- A sloping strut at the front of a model locomotive. It ties the outer part of a low step to the running board above and behind it.
- Datum: centre of the strut's slot in the step, at the step's top face; x runs rearwards, z up.
- Step: 1.5 mm thick, with a slot of 1.42 x 1.5 mm at x = 0.
- Running board: 1.5 mm thick, mid-height z = 24.75, front edge x = 13.25. A notch 1.42 mm wide runs back to x = 15.25.
- A moving rod comes forward to x = 4.0, between z = -0.85 and 1.35, in the strut's plane.
- A cylinder begins at x = 12.75, with its top at z = 16.5; from x = 14.25 its top is at 18.25.
- Handling loads only; indoors; hand assembly without glue.
- Two a model: 100,000 a year.

The strut must stay ahead of the moving rod and then pass over the cylinder, so it is a bent shape rather than a straight bar. A laser cuts it from 1.5 mm plywood.

The foot is 3.5 mm wide with a 1.5 mm tab, 0.08 mm tight in the step. The rear edge keeps about 1.9 mm from the rod's tip. Higher up, the lower edge turns back and clears the cylinder by about 1.3 mm.

At the running board the two pieces are halved into each other. A 1.42 mm high notch, open to the rear, lets the strut slide on from the front. It ends at x = 15.25, where the board's own notch ends, and leaves about 4.3 mm of wood in front. The step then comes up from below onto the tab and keeps the strut from sliding forward again.

CAD program (CadQuery, mm):

```python
"""Brace.

Drawn from the whole model's origin: the brief's datum lies at x = -65.5, y = 12.25 here, and y is the brief's z.
"""

import cadquery as cq

T = 1.5  # set to each batch's measured thickness
H = T / 2
GRIP = 0.08  # a slot is this much shorter than its tab; a test cut in each batch sets the kerf for it
LEAD = 0.25  # chamfer on a tab's tip
PEG = 1.5
SADDLE_X = -44.5
STEP_Z = 11.5
BRACE_FOOT = -65.5
BRACE_LAP = -50.25
BOARD_Z = 37

piece = (
    cq.Workplane("XY")
    .polyline([
        (-67.5, STEP_Z + H),
        (-64, STEP_Z + H),
        (-56, 30),
        (-52.5, 31),
        (-49, BOARD_Z - H),
        (-48.5, BOARD_Z + H),
        (-48.5, 40),
        (-53, 40),
    ])
    .close()
    .extrude(T)
)
piece = piece.edges(cq.selectors.NearestToPointSelector((-56, 30, H))).fillet(2)
piece = piece.edges(cq.selectors.NearestToPointSelector((-53, 40, H))).fillet(1)

# Chamfered tab that points down through the step
w = PEG / 2
tab = (
    cq.Workplane("XY", origin=(BRACE_FOOT, STEP_Z, 0))
    .polyline([
        (-w, H + LEAD),
        (-w, LEAD - H),
        (LEAD - w, -H),
        (w - LEAD, -H),
        (w, LEAD - H),
        (w, H + LEAD),
    ])
    .close()
    .extrude(T)
)

# One notch of a cross-halving joint
lap = (
    cq.Workplane("XY", origin=((BRACE_LAP + SADDLE_X) / 2, BOARD_Z, 0))
    .rect(SADDLE_X - BRACE_LAP, T - GRIP)
    .extrude(T)
)

result = piece.union(tab).cut(lap)
```
